Tunnel over a robot vacuum's two rollers, open to the floor and to the bin behind. Datum: robot centre; x right, y forward, z above floor.

- Rollers span x ±72. Axes (y, z): bristle (−16, 20), radius 20; beater (19, 16.8), radius 15. They leave by sliding 5.5 right, then dropping.
- Left ends: 5 mm square shafts. Right ends: 9 mm bushes, x 79 to 89.
- Floor at z 12.5. Posts, tops at z 20.5, at (±60, 43) and (85, 1.5).
- Bin's seal meets y −41 round x −73 to 77, z 28 to 47; a floor sill, y −41.2 to −38.8, closes below.
- Gear case bolts on at x −76, at (y, z) (−17.6, 52.5) and (33.6, 32); its 27.7 mm motor reaches to x −35.7 at (16.3, 51.4).
- Battery wall at y 39, up to z 35.5.
- Bristle torque: 0.18 N m peak.
- 60,000 yearly.

The section follows the rollers: an arch 7 mm clear of the bristles, where dirt flies toward the bin, and one 2 mm clear of the beater. The beater's arch is the lower one, and the motor lies over it.

I mould it in ABS with 2.2 mm walls. The rear edge ends flat at y −41 to meet the seal, and is relieved below for the sill.

Inside, the tunnel ends at x 78. A roller slid 5.5 mm to the right reaches 77.5, so it just clears and can drop. The shaft and bush openings are slots open downward for the same reason; the bush slots are 9.2 mm wide and run in bosses out to x 89.

Two blocks on the left face take the gear case's screws in 2.3 mm holes, 13 deep. A slide in the mould forms these and the flat face. Three ears, 2.5 mm thick, carry the housing on its posts.

The part in CadQuery (millimetres):

```python
"""Brush housing."""

from math import acos, atan2, cos, degrees, dist, radians, sin
import cadquery as cq

WALL = 2.5
DRAFT = 0.6
UNDER = 10  # ground clearance
FLOOR = UNDER + WALL
PILOT = 2.3
CLEAR = 3.2


def polar(r, angle, centre=(0, 0)):
    return centre[0] + r * cos(radians(angle)), centre[1] + r * sin(radians(angle))


def meet(a, ra, b, rb):
    """The point at ra from a and rb from b, to the right of the line from a to b."""
    d = dist(a, b)
    return polar(ra, degrees(atan2(b[1] - a[1], b[0] - a[0]) - acos((ra**2 + d**2 - rb**2) / (2 * ra * d))), a)


BRISTLE = (-16, 20)
BEATER = (19, 16.8)
BEATER_R = 15
TUNNEL_LEFT, TUNNEL_RIGHT, OUTLET_Y, SILL, OUTLET_TOP = -76, 78, -41, 28, 47
BRUSH_BOLTS = [(17.6, 52.5), (-33.6, 32)]
BUSH_D = 9
BUSH_END = 89
HOUSING_SCREWS, EAR_TURNS, HOUSING_SEAT = [(-60, 43), (60, 43), (85, 1.5)], (-90, -90, 180), FLOOR + 8


def block(x0, x1, y0, y1, z0, z1, slope=DRAFT):
    """A rectangle drawn at z0 and extruded up to z1, narrowing by the draft angle."""
    return (
        cq.Workplane("XY", origin=((x0 + x1) / 2, (y0 + y1) / 2, z0))
        .rect(x1 - x0, y1 - y0)
        .extrude(z1 - z0, taper=slope)
    )


def tunnel(grow, x0, x1, outlet_y=OUTLET_Y):
    """The section round both rollers, open below and to the bin, extruded along x."""
    big, small = OUTLET_TOP - BRISTLE[1] + grow, BEATER_R + 2 + grow
    dip = meet(BEATER, small, BRISTLE, big)
    return (
        cq.Workplane("YZ", origin=(x0, 0, 0))
        .moveTo(outlet_y, FLOOR)
        .lineTo(BEATER[0] + small + 0.05, FLOOR)
        .lineTo(*polar(small, 2, BEATER))
        .threePointArc(polar(small, 45, BEATER), dip)
        .threePointArc(polar(big, 65, BRISTLE), polar(big, 90, BRISTLE))
        .lineTo(outlet_y, OUTLET_TOP + grow)
        .close()
        .extrude(x1 - x0)
    )


def shaft_notches(x0, x1, r):
    notches = cq.Workplane("YZ", origin=(x0, 0, 0))
    for y, z in (BRISTLE, BEATER):
        notches = (
            notches.moveTo(y - r - 0.2, FLOOR)
            .lineTo(y + r + 0.2, FLOOR)
            .lineTo(y + r, z)
            .threePointArc((y, z + r), (y - r, z))
            .close()
        )
    return notches.extrude(x1 - x0)


tunnel_room = tunnel(0, -90, 90, outlet_y=-60).intersect(
    block(TUNNEL_LEFT + 2.2, TUNNEL_RIGHT, -60, 60, FLOOR, 60)
)
sill_relief = block(-100, 100, -60, OUTLET_Y + 2.7, FLOOR, SILL + 0.2)
bolt_holes = (
    cq.Workplane("YZ", origin=(TUNNEL_LEFT - 1, 0, 0))
    .pushPoints([(-x, z) for x, z in BRUSH_BOLTS])
    .circle(PILOT / 2)
    .extrude(14)
)

# A screw ear, its +x toward the tunnel, with a leg down to the floor
ear_leg = (
    cq.Workplane(cq.Plane(origin=((4.3 + 6.5) / 2, 0, HOUSING_SEAT), xDir=(1, 0, 0), normal=(0, 0, -1)))
    .rect(6.5 - 4.3, 7)
    .extrude(HOUSING_SEAT - FLOOR, taper=DRAFT)
)
ear = (
    cq.Workplane("XY", origin=(0, 0, HOUSING_SEAT))
    .moveTo(0, -3.5)
    .lineTo(6.5, -3.5)
    .lineTo(6.5, 3.5)
    .lineTo(0, 3.5)
    .threePointArc((-3.5, 0), (0, -3.5))
    .close()
    .moveTo(0, 0)
    .circle(CLEAR / 2)
    .extrude(WALL)
    .union(ear_leg)
)

housing = tunnel(2.2, TUNNEL_LEFT, 90).intersect(
    block(-100, TUNNEL_RIGHT + 2.2, OUTLET_Y - 1, 60, FLOOR, 60)
)
housing = housing.union(
    shaft_notches(TUNNEL_RIGHT, BUSH_END + 1, BUSH_D / 2 + 2.3).intersect(
        block(70, BUSH_END, -60, 60, FLOOR, 60)
    )
)
for x, z in BRUSH_BOLTS:
    boss = block(TUNNEL_LEFT - 5, TUNNEL_LEFT + 14.5, -x - 3.2, -x + 3.2, z - 9, z + 3.2)
    housing = housing.union(boss.intersect(block(TUNNEL_LEFT, 0, -60, 60, 0, 70, 0)))
for (x, y), turn in zip(HOUSING_SCREWS, EAR_TURNS):
    housing = housing.union(ear.rotate((0, 0, 0), (0, 0, 1), turn).translate((x, y, 0)))

result = (
    housing.cut(tunnel_room)
    .cut(sill_relief)
    .cut(bolt_holes)
    .cut(shaft_notches(TUNNEL_LEFT - 1, TUNNEL_LEFT + 4, 4.5))
    .cut(shaft_notches(TUNNEL_RIGHT - 2, BUSH_END + 1, BUSH_D / 2 + 0.1))
)
```
